This cell holds the two rear glasses of a camera lens and joins them to the tube in front and the focusing carrier behind. Distances run rearward from the iris's pivot ring, 36.9 mm across, which the cell clamps.

- Tube: M38 x 0.5 female thread, usable from 0.6 to 4.4 mm.
- Shim: 32 to 37.6 mm across, front face at 5.1 mm.
- Carrier: 31.5 mm bore, 6.4 to 12.4 mm.
- Lock nut: M31 x 0.5 female thread, 12.4 to 16.9 mm, then 31.2 mm bore. The cell must end before 21.2 mm.
- Glass: two elements and a spacer, 25.95 mm across. The front one has a flat rim outside 22 mm diameter, at 3.0 mm. The baffle presses on the last glass at 17.4 mm.
- Baffle behind the glass: M28 x 0.5 male thread, 17.4 to 20.9 mm.
- Stray light must be kept down.
- 10,000 a year.

Both glasses must share one axis, so they share one 26 mm bore, cut in one setting down to the seat. The seat is a lip with a 22 mm opening, about 3 mm thick, matching the flat rim of the front glass.

I turn the cell from 6061-T6 and anodise it black against reflections. Outside, from the front, come a plain 37.2 mm nose that starts the fine thread straight, the 38 mm thread, a shoulder for the shim at 5.1 mm, and a 31.45 mm spigot for the carrier.

The lock nut's thread ends at 16.9 mm, before the bore widens for the baffle at about 17 mm. Each thread so has metal behind it; the wall over the baffle's run-out is 1 mm.

The cell is 20.9 mm long, and two spanner slots cross its rear face. It centres in the tube on its thread, which is cheap but less exact than a ground spigot.

CAD program (CadQuery, mm):

```python
"""Rear cell.

Drawn on the z axis, with z pointing forward. The pivot ring's rear face, from which
the distances above are counted, is at z = 28.9: a place d mm behind it is at z = 28.9 - d.
"""

from math import sqrt
import cadquery as cq

PLAY = 0.05  # running fits, off the shaft
EDGE, SMALL_EDGE = 0.3, 0.15
RELIEF = 0.9
SPANNER_W, SPANNER_DEPTH = 1.5, 0.8  # slots in the threaded rings
BARREL_D = 51
HELICOID_TO = 22.5
SHIM_T = 1.3
SPIGOT_D, LOCK_THREAD, LOCK_THREAD_FROM, LOCK_THREAD_TO = 31.5, 31, 12, 17.8  # where the rear cell's wall is thick
PIVOT_FROM = 28.9
FACES = [(53.3, 35.2), (48, 117), (47.8, 22.4), (41, 40.7), (39, 16.7), (23.6, -27.8), (19.6, -39.8), (12.9, -254), (10.4, -65.1)]
REAR_GLASS_D = 26
CELL_THREAD = 38
CELL_FROM = 8
CELL_NOSE = 27.5
CELL_LIP_D = 22
BAFFLE_D = 28
BAFFLE_BORE = 24.2


def face_z(face, d):
    """Height of a glass face at diameter d."""
    z, radius = FACES[face]
    return z - radius * (1 - sqrt(1 - (d / 2 / radius) ** 2))


REAR_SEAT = face_z(5, CELL_LIP_D)
BAFFLE_TO = face_z(8, BAFFLE_BORE)
BAFFLE_FLOOR = BAFFLE_TO + 0.3
CELL_SHOULDER = HELICOID_TO + SHIM_T


def relief(d, shoulder):
    """The corners of a fine thread's run-out groove."""
    return [(d, shoulder - RELIEF), (d - 0.8, shoulder - RELIEF), (d - 0.8, shoulder)]


def undercut(d, floor, width=RELIEF):
    """The corners of a nut's run-out groove, down to its floor."""
    return [(d, floor + width), (d + 0.2, floor + width), (d + 0.2, floor)]


CELL = [
    (BAFFLE_D, CELL_FROM), (LOCK_THREAD - 0.8, CELL_FROM, SMALL_EDGE), (LOCK_THREAD - 0.8, LOCK_THREAD_FROM), (LOCK_THREAD, LOCK_THREAD_FROM + 0.4),
    *relief(LOCK_THREAD, LOCK_THREAD_TO), (SPIGOT_D - PLAY, LOCK_THREAD_TO, EDGE), (SPIGOT_D - PLAY, CELL_SHOULDER), (CELL_THREAD, CELL_SHOULDER, EDGE),
    (CELL_THREAD, CELL_NOSE), (CELL_THREAD - 0.8, CELL_NOSE), (CELL_THREAD - 0.8, PIVOT_FROM, EDGE), (CELL_LIP_D, PIVOT_FROM, 1),
    (CELL_LIP_D, REAR_SEAT), (REAR_GLASS_D, REAR_SEAT), (REAR_GLASS_D, BAFFLE_FLOOR, SMALL_EDGE), *undercut(BAFFLE_D, BAFFLE_FLOOR, -RELIEF)[::-1]]


def half_section(corners):
    """The points of the profile that a round piece is revolved from."""
    points = []
    for i, (d, z, *size) in enumerate(corners):
        corner = cq.Vector(d / 2, z)
        if not size:
            points.append(corner)
            continue
        # a chamfered corner becomes a point on each of its two sides
        for next_d, next_z, *_ in (corners[i - 1], corners[(i + 1) % len(corners)]):
            side = cq.Vector(next_d / 2, next_z) - corner
            points.append(corner + side.normalized() * size[0])
    return points


corners = CELL
slots_at = CELL_FROM

ring = (
    cq.Workplane("XZ")
    .polyline(half_section(corners))
    .close()
    .revolve(360, (0, 0, 0), (0, 1, 0))
)
slots = cq.Workplane("XY", origin=(0, 0, slots_at)).box(BARREL_D, SPANNER_W, 2 * SPANNER_DEPTH)

result = ring.cut(slots)
```
